Each folding propeller blade of a drone swings on a small spacer between a lower yoke and an upper cap, both flat. An M6 screw passes through it and pulls the two together. Round it, from below, lie a 0.5 mm shim, the blade's root of 9 mm, a second shim, and two disc springs that need exactly 1.75 mm to press with 1,450 N. The blade's hole is 10.1 mm, and those of shims and springs are 10.2. In flight the blade pulls sideways with about 2.7 kN; it turns only by hand, when folded. Rain and dust reach the joint. Eight go into a drone, 240 into a year's build.

The screw must be tight, yet the blade has to fold with a steady friction. So the spacer takes the screw's force, and its length alone sets how far the springs are pressed: 0.5 + 9 + 0.5 + 1.75 = 11.75 mm.

The outside is 10 mm, which gives the blade 0.1 mm of play. The 2.7 kN spread over 10 x 9 mm make 30 MPa in the blade's hole; on the bare 6 mm screw it would be 50, with threads cutting into the plastic. The bore is 6.1 mm, close on the screw so that the blade stays in its place.

I turn it from 303 stainless, which cuts freely and does not rust in the wet. Both ends are faced square in the lathe, since yoke and cap bear on them. Tumbling takes off the burrs that would scratch the blade.

CAD program (CadQuery, mm):

```python
"""Pivot bush."""

import cadquery as cq

ROOT_T = 9
SHIM_T = 0.5
BUSH_D = 10
BUSH_BORE = 6.1
DISC_GAP = 1.75
BUSH_L = ROOT_T + 2 * SHIM_T + DISC_GAP  # the pivot screw clamps the bush; the springs hold the root flat against 19 N m, and it folds at 2 N m
outside = BUSH_D
bore = BUSH_BORE
length = BUSH_L

ring = cq.Workplane("XY").circle(outside / 2).circle(bore / 2).extrude(length)

result = ring
```
